Links a gripper's piston to three levers, so that all three move alike. Heights are from the rod's foot, which stands on the piston.

- Piston: pilot Ø15.93, 3.5 high, with an M8 screw coming up through it; the joint must be airtight, with a 16 × 2 O-ring
- Guide: a Ø28 passage with a rod seal; 14.5 mm of travel
- Levers: three round noses, 8.96 high and 16 thick, 120° apart, centred at height 25.25; they reach in to 7.0 mm from the axis
- Above: a Ø29 opening, and a plate at 37.5 when the rod is fully up
- Load at 8 bar: 5.8 kN up, 5.3 kN down, in the worst case all on one nose, 11.5 mm off the axis
- The screw must be tightened on the bench before the levers are in
- 400 a year; greased, dry surroundings

Seal and noses both rub on this piece, so it is stainless 420, turned soft, then hardened. Shank and groove are ground in one holding, which keeps the groove square to the shank and the levers level.

The shank is 27.93 mm, 0.07 under its passage. The groove is 9 mm high round a 13 mm neck, nearly 0.5 mm clear of the noses. If one nose takes the whole 5.3 kN downward pull, the neck sees about 320 MPa: 40 in tension and 280 in bending.

A 6 mm head closes the groove from above and brings the length to 35.75 mm, below the plate at 37.5.

The foot has a 16 mm seat, 4 mm deep, for the pilot, with a recess round its mouth for the O-ring. The M8 thread begins beyond the seat. A 20° cone on the foot's edge leads the rod through its seal. A 3 mm slot across the head holds the rod while the screw is tightened.

CAD program (CadQuery, mm):

```python
"""Rod."""

import math
import cadquery as cq

PISTON_STROKE = 14.5
EDGE = 0.3  # broken edges
LEAD = 0.5  # lead-in chamfers
CONE_L, CONE_ANGLE = 1.5, 20  # lead-in cone at every edge that squeezes an O-ring, to ISO 3601-2
CONE_SLOPE = math.tan(math.radians(CONE_ANGLE))
CONE = CONE_L * CONE_SLOPE
SLIP = 0.07
TAP_DRILL = {6: 5, 8: 6.8}
DRILL_POINT = 140
PIVOT_Z = 45.5
NOSE_WAY = 9
HUB_Z = 27.5
PASSAGE_D = 28  # guides the rod over its whole height
PISTON_Z, PISTON_RIM_H = 12.5, 7
DISH_Z = HUB_Z - PISTON_STROKE
MAGNET_H = 3
SHELF_Z = PISTON_Z + PISTON_RIM_H - MAGNET_H
PILOT_SEAT_D = 16  # in the rod's foot; the piston's pilot stands in it, and gives the screw 6 mm of free shank
PILOT_SEAT_DEPTH = SHELF_Z - DISH_Z + LEAD
ROD_D = PASSAGE_D - SLIP
ROD_NECK_D, ROD_HEAD_H, ROD_ROOT_FILLET = 13, 6, 0.8
ROD_GROOVE_Z = PIVOT_Z - PISTON_STROKE / 2
ROD_SHANK_L = ROD_GROOVE_Z - NOSE_WAY / 2 - DISH_Z
ROD_L = ROD_SHANK_L + NOSE_WAY + ROD_HEAD_H
FOOT_GLAND_D = 21.4
FOOT_GLAND_DEPTH = 1.6
ROD_THREAD, ROD_THREAD_DEPTH, ROD_DRILL_DEPTH = 8, 11.5, 14  # from the floor of the pilot's seat
ROD_SLOT_W, ROD_SLOT_DEPTH = 3, 1.5  # holds the rod on the bench while the piston screw is tightened


def point_length(d):
    return d / 2 / math.tan(math.radians(DRILL_POINT / 2))


def revolved(points):
    """A solid of revolution about Z from its half section, as (radius, height) points."""
    return cq.Workplane("XZ").polyline(points).close().revolve(360, (0, 0), (0, 1))


def tapped_hole(size, depth, drill_depth, lead=EDGE):
    """A drilled hole up from z = 0 with its mouth chamfered, tapped to size over depth."""
    r, drill = size / 2, TAP_DRILL[size]
    return revolved([
        (0, 0), (r + lead, 0), (r, lead), (r, depth), (drill / 2, depth),
        (drill / 2, drill_depth), (0, drill_depth + point_length(drill))])


r, seat, neck = ROD_D / 2, PILOT_SEAT_D / 2, ROD_NECK_D / 2
low, high, top = ROD_SHANK_L, ROD_SHANK_L + NOSE_WAY, ROD_L
roots = [(seat, PILOT_SEAT_DEPTH), (FOOT_GLAND_D / 2, FOOT_GLAND_DEPTH), (neck, low), (neck, high)]
blank = (
    revolved([
        (0, PILOT_SEAT_DEPTH), (seat, PILOT_SEAT_DEPTH), (seat, FOOT_GLAND_DEPTH + EDGE), (seat + EDGE, FOOT_GLAND_DEPTH),
        (FOOT_GLAND_D / 2, FOOT_GLAND_DEPTH), (FOOT_GLAND_D / 2, 0), (r - CONE, 0), (r, CONE_L),
        (r, low - LEAD), (r - LEAD, low), (neck, low), (neck, high), (r - LEAD, high), (r, high + LEAD),
        (r, top - LEAD), (r - LEAD, top), (0, top)])
    .edges("%CIRCLE")
    .filter(lambda e: any(math.hypot(e.radius() - x, e.Center().z - z) < 1e-3 for x, z in roots))
    .fillet(ROD_ROOT_FILLET)
)
thread = tapped_hole(ROD_THREAD, ROD_THREAD_DEPTH, ROD_DRILL_DEPTH)
slot = cq.Workplane("XY", origin=(0, 0, top - ROD_SLOT_DEPTH)).box(
    PASSAGE_D, ROD_SLOT_W, ROD_SLOT_DEPTH, centered=(True, True, False))

result = blank.cut(thread.translate((0, 0, PILOT_SEAT_DEPTH))).cut(slot)
```
